One cross pin does three jobs in the handle of a breaker that is made 100,000 times a year. It anchors the two main springs, pushes a lever back at reset and stops the handle at ON.

It spans the handle yoke, whose legs are 1.5 mm thick, 28.4 mm apart inside, with 3.6 mm holes. The cover is 1.7 mm outside each leg. Measured from the centre plane:
- Springs at 8.45 mm on each side, 7.5 mm outside, with hooks of 1.4 mm wire. Links run up to 4.45 mm and frames begin at 12.5 mm, so the springs may not wander by more than 0.25 mm. Each pulls up to 100 N for a moment (13.3 N/mm × 7.5 mm).
- The lever, 2.5 mm thick, slides on the pin in the middle. A 50 N hand at 62.5 mm radius gives 108 N here, at 29 mm.
- Frame shoulders, 12.5 to 14 mm out, take 86 N each when 80 N is put on the handle.

The springs have only 0.25 mm of side room, so the pin locates them itself. Two rolled grooves, 1.4 mm wide and 0.25 mm deep, sit at 8.45 mm on each side and hold the hooks.

The grooves are also the weakest sections, 3.0 mm in diameter. The springs pull 6.5 mm inside the middle of each leg, so the moment is 100 × 6.5 = 650 N·mm and the stress about 245 MPa. The rest of the pin is 3.5 mm. At the ON stop the frames bear right beside the legs, which bends it little.

Cold heading suits a pin with a head and rolled grooves. One end has a 5 mm head, 1 mm thick. The other is riveted over to 5 mm and stands out 0.7 mm, so both fit within the 1.7 mm beside the legs.

16MnCr5 lets me case-harden the span on which lever and frames bear, and leave the end soft for riveting.

The model, in FreeCAD:

```python
"""Yoke pin."""

import FreeCAD as App
import Part
from FreeCAD import Vector

SHEET_T = 1.5
YOKE_X = 14.2
YOKE_PIN_D = 3.5
HEAD_H = 0.7
SPRING_X = 8.45
NOTCH = 0.25
NOTCH_W = 1.4
YOKE_HEAD_D = 5


def rod(d, zs):
    """Plain cylinder along z."""
    return Part.makeCylinder(d / 2, zs[1] - zs[0], Vector(0, 0, zs[0]))


def stepped(steps, grooves=None):
    """A pin along z from (diameter, from, to) steps; grooves: the diameter that is grooved for the main springs' hooks."""
    rods = [rod(d, zs) for d, *zs in steps]
    part = rods[0].multiFuse(rods[1:]).removeSplitter()
    edges = sorted(part.Edges, key=lambda e: e.CenterOfMass.z)
    part = part.makeChamfer(0.2, [edges[k] for k in (0, -1)])
    if grooves:
        for z in (-SPRING_X, SPRING_X):
            zs = (z - NOTCH_W / 2, z + NOTCH_W / 2)
            ring = rod(grooves + 2 * NOTCH, zs).cut(rod(grooves - 2 * NOTCH, zs))
            part = part.cut(ring)
    return part


out = YOKE_X + SHEET_T

result = stepped([(YOKE_HEAD_D, -out - 1, -out), (YOKE_PIN_D, -out, out), (YOKE_HEAD_D, out, out + HEAD_H)], YOKE_PIN_D)
Part.show(result)
```
